This case holds a piston pump's working parts and bolts to an engine by an SAE J744 B flange: pilot 101.6 x 9.5 mm, two bolts 146 mm apart. From flange face and shaft axis, the front bearing cup (62 x 14) starts 9 mm back. A 95 mm barrel turns from 90 to 150 mm. A tilting plate, 100 mm wide, swings about a cross axis 72 back and 5 up, in two shells of 52 mm outer radius, 17 wide, centred 41.5 off the middle. Its 26 mm spring bears 7 back and 49 up. A 26 mm piston works down a 22° slope from a point 159 back and 90.5 up. The rear cover joins at 156 with four M12 screws at ±50 and ±57; a regulator starts 79 back, 84 up, 45 aside. Two 6 mm dowels place the cover, at -35 aside and 62 up and at 35 aside and 62 down; it feeds the regulator through a hole 35 aside and 63 up. A 10 mm rod links the piston to an arm on the plate, 28 mm wide. A 52 x 6 mm shaft seal starts 2 mm ahead of the flange face, and leakage leaves by an M22 x 1.5 port. The plate thrusts forward with 30 kN. Oil reaches 2 bar inside, 315 behind the piston and in the oil ways that feed the regulator and the piston. Outdoor use; 6,000 a year.

Most of the case sees only 2 bar, but the sloping bore and its oil ways see 315. With about 5 mm of wall round its 30 mm plug thread, the stress at the bore is 31.5 × (20² + 15²) / (20² − 15²) = 113 MPa, which ductile iron takes repeatedly. The 5 mm oil ways keep at least 3 mm of wall: 31.5 × (5.5² + 2.5²) / (5.5² − 2.5²) = 48 MPa. Sand casting with a core forms the room, the ridge over the bore and the spring's pocket in one piece.

The rear is left open, about 118 mm across, so barrel and plate go in from there. Beside the barrel the wall is 8 mm or more. Two solid saddles stand on the front wall and carry the plate's thrust straight into it; their round seats are milled to 52 mm radius. From there the side walls take the thrust back to the rear cover's screws, as the oil pushes the cover back equally hard, so the engine's bolts don't bear it. Behind the bearing cup a recess of 55 mm gives room for the cage and for a puller.

Oil ways to the regulator are straight drillings, with the cross holes plugged. Most outer faces have 1.5° of draft, and machined ones 2.5 mm of stock. Paint protects the outside.

The part in build123d (millimetres):

```python
"""Housing. The cradle is the tilting plate, the compensator is the regulator; the near side is -y, the far side +y."""

from functools import cache
from math import acos, cos, degrees, radians, sin, tan
from build123d import *

AXIS_Z = 76
STOCK, DRAFT = 2.5, 1.5  # castings: machining stock, degrees
FIT = 0.02
PIN_FIT = 0.015
SWASH = 18
PIVOT_X, JOINT_X = 72, 156
PIVOT_Z = 5  # the cradle's axis lies above the shaft's, so that the pistons' thrust strokes the pump up
OVER = 0.5  # degrees past zero stroke to the stop, so that every pump reaches zero
GUIDE_TRAVEL = PIVOT_Z * (sin(radians(SWASH)) + sin(radians(OVER)))
FRONT_BEARING = (35, 62, 18, 14)
FRONT_CUP_X = 9
CRADLE_BACK = 33.5
CRADLE_H = 49
CRADLE_W = 50
JOURNAL_R = 49
JOURNAL_Y = 31
SHELL_T = 3
SHELL_W = 17
SHELL_Y, SEAT_R, CHEEK_Y = CRADLE_W - SHELL_W / 2, JOURNAL_R + SHELL_T, CRADLE_W + 0.15
BIAS_Z = 49
BIAS_X = 7
BIAS_POCKET_R = 14
HEELS, HEEL_D, HEEL_H = [(39, -25.5), (39, 25.5)], 9, 4  # milled pads that meet the housing's stop
CONTROL_TILT = 22
CONTROL_D = 26
CONTROL_AT = Vector(159, 0, 90.5)
CONTROL_WAY = Vector(-cos(radians(CONTROL_TILT)), 0, -sin(radians(CONTROL_TILT)))
BORE_PLUG = (30, 1.5, 16, 2.5, 36, 5, 14)
LEAD_IN = 30  # degrees, before an O-ring's seat
EXPANDER_D = 6
EXPANDER_L = 6
DOWEL_D = 6
DOWEL_DEPTH = 9
PILOT_D, PILOT_L, RECESS_D, RECESS_X = 101.58, 9.5, 87, -6.5
BOLT_Y, SLOT_W, FLANGE_T, FLANGE_R = 73, 14.3, 12.5, 65
BOLT_SEAT, BOLT_SEAT_Y = (12, 36, 5), 60  # milled behind each ear
FLANGE = [(0, -80), (84, -21), (86.5, 0), (84, 21), (13, 70.5)]
SEAL_D, SEAL_X, SEAL_W, SHOULDER_D = 52, -2, 6, 50  # DIN 3760 seat
CAGE_D, CAGE_L = 55, 4  # room behind the front cup for the cage and for a puller's claws
SEAL_CLIP = (55, 2.15, 2, 4.7)
BODY = [(-6, 60, 58, 55), (23, 65, 63, 49), (52, 67.5, 66, 40), (81, 68, 67, 34),  # x, half width, half height, corner
        (110, 68.5, 68, 30), (139, 69, 70, 21), (168, 69, 70.5, 19)]
RIDGE = [(-8, 15, 89, 8), (18, 23, 89.5, 8), (44, 25, 89.5, 8), (70, 25, 91.5, 12),
         (96, 25, 97, 18), (122, 25, 103.5, 21), (148, 25, 109.5, 21), (174, 25, 115.5, 21)]
WALL_X = 21  # inside of the front wall
ROOM = [(WALL_X, 56, 54, 45), (52, 59.5, 58, 34), (85, 60, 59, 41), (118, 59.5, 59, 50), (151, 59, 59, 55), (184, 59, 59, 55)]
CHANNEL, CHANNEL_W = [(WALL_X, 30), (WALL_X, 72), (70, 74), (104, 86), (115, 56), (115, 30)], 34  # room for arm and rod
ROOF_X, ROOF_L, ROOF_Z = 126, 32, 54  # the wall under the control bore
STOP_Y, STOP_Z, SADDLE_X, SADDLE_Z = 30, 33, 33, 36
STOP_X = PIVOT_X + GUIDE_TRAVEL - CRADLE_BACK - HEEL_H - (HEELS[0][0] + HEEL_D / 2) * sin(radians(OVER))
RIDGE_FRONT, RIDGE_LEAN, HUMP_Y, HUMP_Z = (8, 0, 70.5), 18, 24, 68  # the hump overhangs the joint face
DRAIN_X, DRAIN_Z, SIDE_DRAIN_X, SIDE_DRAIN_R, SIDE_DRAIN_TILT = 39, 87.9, 111.5, 81, 45
SIDE_WAY = Vector(0, cos(radians(SIDE_DRAIN_TILT)), -sin(radians(SIDE_DRAIN_TILT)))
DISH_R, DISH_D = 80.5, 33  # flats for a fitting, on both near corners
SCOOP_X, SCOOP_Y, SCOOP_R, SCOOP_L, SCOOP_SLOPE = 15, 60.5, 55, 52, 12  # a shallow hollow behind each ear, for the bolt's head
PANEL_Y, PANEL = 70.5, [(82, 36), (114, 31)]  # x and radius of its two ends
BLOCK_SCREWS = [(y, z) for y in (-50, 50) for z in (-57, 57)]
DOWELS = [(-35, 62), (35, -62)]
FEED_Y, FEED_Z, GALLERY_X, GALLERY_Y, GALLERY_Z = 35, 63, 144.5, 53, 74.5  # oil to and from the compensator
PAD_X, PAD_Y, LEDGE_X, LEDGE_Y, LEDGE_Z, FOOT = 78, 71, 93, 41, 85.5, (17, 39, -22, 22)
VALVE_AT = Vector(79, 45, 84)
VALVE_SCREWS = [(x, y) for x in (13, 46) for y in (-16.5, 16.5)]
P_X = 17
A_X = 28
T_X = 47
UP = (Align.CENTER, Align.CENTER, Align.MIN)
DOWN = (Align.CENTER, Align.CENTER, Align.MAX)
FLIP = Rot(180, 0, 0)
AXIAL = Plane((0, 0, 0), x_dir=(0, 0, 1), z_dir=(1, 0, 0)).location  # z along the shaft, x up, y toward the case's -y


def gland(d, pitch, length, cord, *_):
    """Neck diameter, seat diameter and length of the O-ring's room behind a thread: 20 % squeeze."""
    return d - 2 * pitch, d - 2 * pitch + 1.6 * cord, cord + pitch


def port(thread, depth):
    """The steps of a tapped port with an O-ring seat."""
    (d, pitch, length, cord), (_, seat, room) = thread[:4], gland(*thread)
    return [("spot", d - pitch, depth), ("spot", seat, room), ("chamfer", seat + cord / 2, 2), ("tap", d, length + 1.6 * pitch, pitch)]


def tapped(d, pitch, length):
    return [("drill", round(d - pitch, 1), length + 2 * pitch), ("tap", d, length, pitch)]


def reamed(d, length, first="drill", last="ream"):
    return [(first, round(d - (0.2 if d < 13 else 0.5), 1), length + 1), (last, d, length)]


DRAIN = [("face", 34, 14), ("drill", 20.5, 26), ("spot", 22.5, 2.5), ("tap", 22, 22, 1.5)]
EXPANDER = reamed(EXPANDER_D, EXPANDER_L, first="spot")


def crossing(x, to_y, z):
    """A plugged drilling from the far side of the compensator's pad."""
    return [(x, PAD_Y - 3, z)], (0, -1, 0), [("face", 10, 5), EXPANDER[1], ("drill", 4.5, PAD_Y - 3 - to_y)]


HOUSING_HOLES = {
    "bearing seat": ([(WALL_X + 3, 0, 0)], (-1, 0, 0), [("bore", FRONT_BEARING[1] - FIT, WALL_X + 3 - FRONT_CUP_X)]),
    "cage room": ([(FRONT_CUP_X, 0, 0)], (-1, 0, 0), [("bore", CAGE_D, CAGE_L)]),
    "shell screws": ([(PIVOT_X - SEAT_R + 0.1, y, PIVOT_Z) for y in (-SHELL_Y, SHELL_Y)], (-1, 0, 0), tapped(3, 0.5, 7)),
    "block screws": ([(JOINT_X, *p) for p in BLOCK_SCREWS], (-1, 0, 0), [("drill", 10.2, 24.5), ("tap", 12, 21.8, 1.75)]),
    "dowels": ([(JOINT_X, *p) for p in DOWELS], (-1, 0, 0), [("ream", DOWEL_D - PIN_FIT, DOWEL_DEPTH)]),
    "control bore": ([CONTROL_AT], CONTROL_WAY,
                     [("face", 70, 5), ("spot", CONTROL_D - 0.5, 63), *port(BORE_PLUG, 22), ("bore", CONTROL_D, 62.5)]),
    "top drain": ([(DRAIN_X, 0, DRAIN_Z)], (0, 0, -1), [*DRAIN, ("chamfer", 23.3, 1.2)]),
    "drain rim": ([(DRAIN_X, 0, RIDGE[2][2])], (0, 0, -1), [("chamfer", 34.8, 1.2)]),
    "side drain": ([Vector(SIDE_DRAIN_X, 0, 0) - SIDE_WAY * SIDE_DRAIN_R], SIDE_WAY, DRAIN),
    "valve screws": ([VALVE_AT + p for p in VALVE_SCREWS], (0, 0, -1), tapped(6, 1, 11)),
    "feed gallery": ([(JOINT_X, FEED_Y, FEED_Z)], (-1, 0, 0), [("drill", 5, JOINT_X - VALVE_AT.X - P_X + 3)]),
    "feed port": ([VALVE_AT + (P_X, 0)], (0, 0, -1), [("drill", 4, VALVE_AT.Z - FEED_Z)]),
    "feed crossing": crossing(VALVE_AT.X + P_X, FEED_Y, FEED_Z),
    "control gallery": ([(JOINT_X, GALLERY_Y, GALLERY_Z)], (-1, 0, 0), [("drill", 5, JOINT_X - VALVE_AT.X - A_X + 3), *EXPANDER]),
    "control port": ([VALVE_AT + (A_X, 0)], (0, 0, -1), [("drill", 4, VALVE_AT.Z - GALLERY_Z)]),
    "port crossing": crossing(VALVE_AT.X + A_X, VALVE_AT.Y - 3, GALLERY_Z),
    "control crossing": crossing(GALLERY_X, 8, GALLERY_Z),
    "tank port": ([VALVE_AT + (T_X, 0)], (0, 0, -1), [("drill", 4, 44)]),
}


def drillings(holes):
    """What a table of holes takes away."""
    cuts = []
    for mouths, way, steps in holes.values():
        for mouth in mouths:
            for kind, d, depth, *_ in steps:
                start, end = (-depth, 0) if kind == "face" else (-1.5, depth)
                plane = Plane(mouth, z_dir=way).offset(start)
                if kind == "chamfer":
                    cuts.append(Solid.make_cone(*(d / 2 - z * tan(radians(LEAD_IN)) for z in (start, end)), end - start, plane))
                else:
                    cuts.append(Solid.make_cylinder(d / 2, end - start, plane))
    return cuts


def polar(r, angle):
    return r * cos(radians(angle)), r * sin(radians(angle))


def turned(*outline):
    """A solid of revolution about z, from (radius, z) corners."""
    with BuildPart() as piece:
        with BuildSketch(Plane.XZ):
            Polygon(*outline, align=None)
        revolve(axis=Axis.Z)
    return piece.part


def lofted(rows):
    """A smooth body through rounded sections whose sides lean in from z = 0."""
    sections = []
    for x, w, h, corner in rows:
        centre = Vector(w - (h - corner) * tan(radians(DRAFT)) - corner / cos(radians(DRAFT)), h - corner)
        arc = [centre + polar(corner, angle) for angle in (DRAFT, 45, 90)]
        a, b, c, d = ([(x, i * p.X, k * p.Y) for p in arc[::i * k]] for i, k in ((1, 1), (-1, 1), (-1, -1), (1, -1)))
        runs = [[(x, w, 0), a[0]], a, [a[2], b[0]], b, [b[2], (x, -w, 0)], [(x, -w, 0), c[0]], c, [c[2], d[0]], d, [d[2], (x, w, 0)]]
        sections.append(Wire([Edge.make_three_point_arc(*run) if len(run) == 3 else Edge.make_line(*run) for run in runs]))
    return Solid.make_loft(sections)


def pad(x0, x1, y0, y1, top, corner=0.0, edge=0.0, both=False, taper=DRAFT):
    """A drafted block that rises from the parting at z = 0, with round corners and edges."""
    with BuildPart() as block:
        with Locations((x0, y0, 0)):
            Box(x1 - x0, y1 - y0, top, align=Align.MIN)
        draft(block.faces().sort_by(Axis.Z)[1:5], Plane.XY, taper)
        if corner:
            fillet(block.edges().sort_by(Axis.Z)[4:8], corner)
        if edge:
            fillet(block.edges().group_by(Axis.Z)[-1], edge)
        if both:
            mirror(about=Plane.XY)
    return block.part


def blended(body, boss, radius, start=10, end=JOINT_X + 5):
    """A body and a boss, with a fillet where they meet between two stations."""
    whole = body + boss
    return whole.fillet(radius, [e for e in new_edges(body, boss, combined=whole) if start < e.center().X < end])


def scoops():
    """Wide cones that graze the sides, and run out at the panel's nose."""
    with BuildPart() as cone:
        Cone(SCOOP_R, SCOOP_R - SCOOP_L * tan(radians(SCOOP_SLOPE)), SCOOP_L, align=UP)
        fillet(cone.edges().sort_by(Axis.Z)[0], 3)
    return [Pos(SCOOP_X, side * (SCOOP_Y + SCOOP_R)) * AXIAL * cone.part for side in (-1, 1)]


@cache
def housing_casting():
    """The outside as cast, parted at z = 0."""
    with BuildPart() as ridge:
        add(lofted(RIDGE))
        split(bisect_by=Plane.XY.offset(40))
        split(bisect_by=Plane(RIDGE_FRONT, z_dir=(cos(radians(RIDGE_LEAN)), 0, -sin(radians(RIDGE_LEAN)))))
        fillet(ridge.faces().sort_by(Axis.X)[0].edges().sort_by(Axis.Z)[1:], 7)
    with BuildPart() as panel:
        with BuildSketch(Plane.XZ.offset(PANEL_Y - 6)):
            (front, large), (rear, small) = PANEL
            touch = degrees(acos((large - small) / (rear - front)))
            with BuildLine():
                nose, tail = CenterArc((front, 0), large, touch, 360 - 2 * touch), CenterArc((rear, 0), small, -touch, 2 * touch)
                Line(nose @ 1, tail @ 0)
                Line(tail @ 1, nose @ 0)
            make_face()
        extrude(amount=7, taper=50)
        add(pad(0, JOINT_X, -PANEL_Y, PANEL_Y, 60, both=True), mode=Mode.INTERSECT)
    with BuildPart() as flange:
        with BuildSketch(Plane.YZ) as outline:
            Polygon(*FLANGE, *[(-y, z) for y, z in FLANGE[:0:-1]], align=None)
            fillet([v for v in outline.vertices() if abs(v.X) > 1 and abs(v.Y) > 1], 8)
            fillet(outline.vertices().sort_by(Axis.Y)[0], FLANGE_R)
        extrude(amount=20, both=True)
        add(pad(-STOCK - 1.5, FLANGE_T + 2, -100, 100, 80, both=True), mode=Mode.INTERSECT)
        add(blended(lofted([(x, w - 0.1, h - 0.1, r) for x, w, h, r in BODY]), flange.part, 2), mode=Mode.REPLACE)
        split(bisect_by=Plane.YZ.offset(FLANGE_T + 8), keep=Keep.BOTTOM)
    body = blended(lofted(BODY), ridge.part, 5, start=0)
    body = blended(body, pad(LEDGE_X, JOINT_X, -LEDGE_Y, 0, LEDGE_Z, 7, 4), 2.5)
    body = blended(body, FLIP * pad(*FOOT, AXIS_Z, 4, 2), 3)
    body = blended(body, panel.part, 3)
    with BuildPart() as casting:
        add(body)
        add(pad(PAD_X, 180, 0, PAD_Y, VALVE_AT.Z + STOCK, 4, taper=1.1))
        with BuildPart(mode=Mode.INTERSECT):
            add(pad(1, JOINT_X + STOCK + 1.5, -90, 90, 120, both=True))
            add(pad(JOINT_X - 20, JOINT_X + 14, -HUMP_Y - 8, HUMP_Y + 8, 120))
            split(bisect_by=Plane(CONTROL_AT, z_dir=CONTROL_WAY).offset(-STOCK))
        with BuildPart():
            with Locations(Plane.YZ):
                Cylinder(PILOT_D / 2 + STOCK, 20, align=DOWN)
            add(pad(-PILOT_L - STOCK - 1, 5, -90, 90, 60, both=True), mode=Mode.INTERSECT)
        add(flange.part)
        with Locations(*[Plane((SIDE_DRAIN_X, 0, 0), z_dir=(0, -SIDE_WAY.Y, side * SIDE_WAY.Z)).offset(DISH_R) for side in (-1, 1)]):
            Cone(DISH_D / 2, DISH_D / 2 + 12, 12, align=UP, mode=Mode.SUBTRACT)
        with Locations(Plane((SIDE_DRAIN_X, 0, 0), z_dir=-SIDE_WAY).offset(SIDE_DRAIN_R + 1.5)):
            Cone(22, 16, 14, align=DOWN)
        add(scoops(), mode=Mode.SUBTRACT)
    return casting.part


@cache
def housing_core():
    """The room inside as cast, with its prints."""
    with BuildPart() as saddles:
        with Locations(*[(SADDLE_X, side * (CRADLE_W - SHELL_W + 20), PIVOT_Z) for side in (-1, 1)]):
            Box(30, 40, 2 * SADDLE_Z, align=(Align.MAX, Align.CENTER, Align.CENTER))
        with Locations((PIVOT_X, 0, PIVOT_Z)):
            Cylinder(SEAT_R - STOCK, 2 * (CHEEK_Y - STOCK), rotation=(90, 0, 0), mode=Mode.SUBTRACT)
    with BuildPart() as core:
        add(lofted(ROOM))
        add(saddles.part, mode=Mode.SUBTRACT)
        with Locations((STOP_X + STOCK, 0, STOP_Z)):
            Box(40, 2 * STOP_Y, 30, align=(Align.MAX, Align.CENTER, Align.MIN), mode=Mode.SUBTRACT)
        with Locations((ROOF_X, 0, ROOF_Z)):
            Box(ROOF_L, CHANNEL_W - 2, 20, align=UP, mode=Mode.SUBTRACT)
        with BuildSketch(Plane.XZ) as channel:
            Polygon(*CHANNEL[::-1], align=None)
            fillet(channel.vertices(), 4)
        extrude(amount=CHANNEL_W / 2, both=True)
        with Locations(Plane.YZ.offset(WALL_X + 1)):
            Cylinder(SHOULDER_D / 2 - STOCK, 60, align=DOWN)
        with Locations(Pos(BIAS_X, 0, BIAS_Z) * AXIAL):
            Cone(BIAS_POCKET_R, BIAS_POCKET_R + 1, 20, align=UP)
    return core.part


JOINT_BOXES = [[(JOINT_X, -90, -90), (180, 90, HUMP_Z)], [(JOINT_X, HUMP_Y, 40), (180, 90, 120)], [(JOINT_X, -90, 40), (180, -HUMP_Y, 120)]]
PAD_CUTS = [((190, 49), (125, 49)), ((125, 46), (PAD_X, 46))]  # the cutter keeps off the wall of the control bore's mouth
PAD_CUT_W = 50
STOP_BOX = [(STOP_X, -STOP_Y - 2, STOP_Z - 20), (STOP_X + 6, STOP_Y + 2, CRADLE_H + 2)]
PILOT = [(SHOULDER_D / 2, WALL_X), (SHOULDER_D / 2, SEAL_X + SEAL_W), (SEAL_D / 2, SEAL_X + SEAL_W), (SEAL_D / 2, RECESS_X + 0.8),
         (SEAL_D / 2 + 0.3, RECESS_X), (RECESS_D / 2 - 2, RECESS_X), (RECESS_D / 2, -PILOT_L),
         (PILOT_D / 2 - 1, -PILOT_L), (PILOT_D / 2, 1 - PILOT_L), (PILOT_D / 2, 0), (92, 0)]

with BuildPart() as housing:
    add(housing_casting())
    add(housing_core(), mode=Mode.SUBTRACT)
    add(AXIAL * turned(*PILOT, (92, -20), (0, -20), (0, WALL_X)), mode=Mode.SUBTRACT)
    with Locations(Plane.YZ.offset(SEAL_X)):
        Cylinder(SEAL_CLIP[0] / 2, SEAL_CLIP[1], align=DOWN, mode=Mode.SUBTRACT)
    for low, high in (*JOINT_BOXES, STOP_BOX):
        with Locations(low):
            Box(*(Vector(high) - low), align=Align.MIN, mode=Mode.SUBTRACT)
    with BuildSketch(Plane.XY.offset(VALVE_AT.Z)):
        for start, end in PAD_CUTS:
            SlotCenterPoint((Vector(start) + end) / 2, end, PAD_CUT_W)
    extrude(amount=30, mode=Mode.SUBTRACT)
    with BuildSketch(Plane.YZ), Locations((BOLT_Y + 10, 0), (-BOLT_Y - 10, 0)):
        SlotCenterToCenter(20, SLOT_W)
    extrude(amount=FLANGE_T + 1, mode=Mode.SUBTRACT)
    for side in (-1, 1):
        with BuildSketch(Plane.XZ.offset(side * BOLT_SEAT_Y)), Locations((FLANGE_T, 0)):
            RectangleRounded(*BOLT_SEAT, align=(Align.MIN, Align.CENTER))
        extrude(amount=side * 40, mode=Mode.SUBTRACT)
        with BuildSketch(Plane.XZ.offset(side * JOURNAL_Y)), Locations((PIVOT_X, PIVOT_Z)):
            Circle(SEAT_R)
            Rectangle(PIVOT_X, 2 * SADDLE_Z + 6, align=(Align.MAX, Align.CENTER), mode=Mode.INTERSECT)
        extrude(amount=side * (CHEEK_Y - JOURNAL_Y), mode=Mode.SUBTRACT)
    add(drillings(HOUSING_HOLES), mode=Mode.SUBTRACT)

result = housing.part
```
